Users check a fuse by looking at its indicator, a 3.5 mm spot deep inside a drawer. This part closes the sight hole in front of it, so that nothing can be poked through to the live copper.

Take the back of the drawer's front plate as datum, on the hole's axis. The plate is 1.4 mm thick and its hole 7.8 mm across. Behind it a plastic sight tube, 7.4 mm outside and 5.4 mm inside, ends 1.0 mm from the datum. The space round that gap is 14 mm across. In front of the plate is a hollow knob, 8.9 mm across at its root and 6 mm deep. The live copper starts 11.3 mm behind the datum and the indicator lies at 13.1 mm.

The part goes in before the plate is welded to the drawer. It must stay put when pushed from either side, and it must not feed a fire. We make 100,000 drawers a year, with one in each.

Clear PC in a V0 grade lets the indicator show and doesn't feed a fire, as acrylic would. The part is injection moulded in a polished tool.

It is a stepped disc that needs no glue. A flange, 9.6 mm across and 1 mm thick, fills the gap between tube and plate, so welding the plate on traps it. The flange laps the hole's edge by 0.9 mm and can't come out forwards, and the tube's end stops it from being pushed in. In front of the flange, a 7.6 mm disc fills the hole flush with the plate.

In the middle a 4.5 mm boss stands 0.8 mm proud, with a rounded edge, and a 4 mm recess is sunk 1 mm into the back. That makes the centre 2.2 mm thick against 2.4 mm round it, so it cools evenly and the view stays free of sink marks. The recess is wider than the 3.5 mm indicator. Four notches, 0.5 mm deep, lie in the disc's front rim.

The gate is on the flange's edge, where the plate hides its mark.

CAD program (build123d, mm):

```python
"""Window."""

from build123d import *

FRONT_T = 1.4
WINDOW_D = 7.6
FLANGE_D = 9.6
FLANGE_T = 1
CUT = Mode.SUBTRACT


def rod(d, y0, y1, z=0, mode=Mode.ADD):
    """A cylinder from front to back."""
    with Locations((0, (y0 + y1) / 2, z)):
        Cylinder(d / 2, y1 - y0, rotation=(90, 0, 0), mode=mode)


with BuildPart() as window:
    rod(FLANGE_D, 0, FLANGE_T)
    rod(WINDOW_D, -FRONT_T, 0)
    with BuildSketch(Plane.XZ.offset(FRONT_T)), PolarLocations(WINDOW_D / 2, 4, 45):
        Rectangle(2.4, 1)
    extrude(amount=-0.5, mode=CUT)
    rod(4.5, -FRONT_T - 0.8, 0)
    fillet(window.edges().sort_by(Axis.Y)[0], 0.5)
    rod(4, 0, FLANGE_T, mode=CUT)

result = window.part
```
